A tube frame that carries a robot's screen has to be joined to the steel deck below it, and one of these parts does so at each side, at y ±96. The deck is 4 mm thick with its top at z 198, and has two slots for each part, 20.3 mm long and 4.3 mm wide, centred at x -45 and x 68. The frame's cross tube, 40 mm wide and 20 mm high with its centre at x 32, z 226, runs along y and is tilted back 9 degrees. A push on the screen twists the tube with 30 N m, half of it for each part. A plastic floor lies above at z 241, and circuit boards lie fore and aft, so the part should stay thin. 800 a year.

The load lies in the part's own plane, so a thin upright plate suits it: 4 mm mild steel, laser-cut and welded to tube and deck.

A notch open at the top takes the tube with 0.15 mm on each side. Its edges are cut at 9 degrees, so the part itself sets the frame's lean. It holds about 16 of the tube's 20 mm, and its top at z 232 stays under the plastic floor.

The foot is 158 mm long. Over that length, 15 N m become a couple of only 95 N at the deck. The height falls to 8 mm at both ends, where little load is left.

Two tabs, 20 mm long and 3.5 mm deep, drop into slots in the deck. They locate the part for welding and stay 0.5 mm short of the deck's underside.

The part in build123d (millimetres):

```python
"""Gusset. Drawn flat: its y is the robot's z."""

from build123d import *

LEAN = 9
PILLAR_X = -9
LOW_SEAM_Z = 485
PLATE_T = 4
UPPER_Z = 194
UPPER_TOP = UPPER_Z + PLATE_T
TUBE_U = 40
TUBE_T = 20
TUBE_W0 = -262
GUSSET_X0 = -70
GUSSET_X1 = 88
GUSSET_Z = 232
TAB_XS = (-45, 68)
TAB_L = 20
LEANING = Pos(PILLAR_X, 0, LOW_SEAM_Z) * Rot(0, -LEAN, 0)


def lean(u, y, w):
    """A point of the leaning frame, in the frame of the robot."""
    return (LEANING * Pos(u, y, w)).position


x = lean(0, 0, TUBE_W0).X
seat = [lean(u * (TUBE_U / 2 + 0.15), 0, w) for u, w in ((-1, TUBE_W0 - TUBE_T / 2), (1, TUBE_W0 - TUBE_T / 2), (1, TUBE_W0 + 40), (-1, TUBE_W0 + 40))]
with BuildPart() as gusset:
    with BuildSketch():
        Polygon((GUSSET_X0, UPPER_TOP), (GUSSET_X1, UPPER_TOP), (GUSSET_X1, UPPER_TOP + 8), (x + 30, GUSSET_Z), (x - 32, GUSSET_Z), (GUSSET_X0, UPPER_TOP + 8), align=None)
        with Locations(*[(x, UPPER_TOP) for x in TAB_XS]):
            Rectangle(TAB_L, 2 * PLATE_T - 1)
        Polygon(*[(p.X, p.Z) for p in seat], align=None, mode=Mode.SUBTRACT)
    extrude(amount=PLATE_T / 2, both=True)

result = gusset.part
```
